Inside a bare aluminium rail, this part anchors the 5/16-18 UNC bolt that pulls a solar module clamp down, and carries earth current from bolt to rail. Measured from the rail top and the slot's centreline, the slot is 22.3 to 22.6 mm wide, its lips turn down to 3.0 to 3.3 mm deep, the inside is 28.5 to 29 mm wide with rounded lower corners, and the floor is 27 mm down; the bolt stands on the centreline, with its tip 8.9 to 24.9 mm down and the last 0.8 mm chamfered. The part slides in from the rail's end, must not turn at 16 N·m or stand above the rail top, and takes 10 kN of bolt pull plus up to 2.4 kN from wind; we need 250,000 a year, with all hole work done in one set-up.

The rail fixes the outline, so one extruded section does most of the work: a 22 mm land for the slot, grooves for the lips, and upturned hooks that stop the rail spreading. The groove roots lie 2.9 mm below the land, which keeps the land just under the rail top.

The nut can sit 0.5 mm off centre while slack, so 1.2 mm chamfers lead the land into the slot. The underside corners have a 5.5 mm radius to clear the rail's.

Height is 8.4 mm. On the shortest reach the bolt just fills that, so more height would add no thread. At 33.5 mm long, bending at the hole is 193 MPa at 10 kN and about 240 with all the wind, taking the pull on the centreline, which overstates it. That needs 6061-T6, with a yield of 240.

Lengths are sawn, then drilled, countersunk and tapped from the land side, tumbled and left bare to conduct.

The part in build123d (millimetres):

```python
"""Channel nut."""

from build123d import *

BOLT_D = 7.94
EDGE_R = 0.5            # small corners of the section
NUT_L = 33.5
NUT_W = 28
NUT_H = 8.4             # 7.5 of full thread under the countersink
LAND_W = 22
LAND_CHAMFER = 1.2      # leads a skewed nut into the slot
HOOK_DROP = 1.2         # land to the hook's tip, before rounding
GROOVE_DROP = 3.4       # land to the groove's root, before rounding
BELLY_R = 5.5
COUNTERSINK_D = 8.2


def nut_section():
    """Origin in the middle of the underside."""
    land, hook = LAND_W / 2, NUT_W / 2
    with BuildSketch() as section:
        Polygon((0, 0), (hook, 0), (hook, NUT_H - HOOK_DROP), (land, NUT_H - GROOVE_DROP),
                (land, NUT_H), (0, NUT_H), align=None)
        chamfer(section.vertices().group_by(Axis.Y)[-1].sort_by(Axis.X)[-1], LAND_CHAMFER)
        fillet([v for v in section.vertices() if v.X > land / 2 and v.Y > NUT_H / 2], EDGE_R)
        fillet(section.vertices().group_by(Axis.Y)[0].sort_by(Axis.X)[-1], BELLY_R)
        mirror(about=Plane.YZ)
    return section.sketch


with BuildPart() as nut:
    with BuildSketch(Plane.YZ):
        add(nut_section())
    extrude(amount=NUT_L / 2, both=True)
    with Locations((0, 0, NUT_H)):
        CounterSinkHole(BOLT_D / 2, COUNTERSINK_D / 2, counter_sink_angle=90)

result = nut.part
```
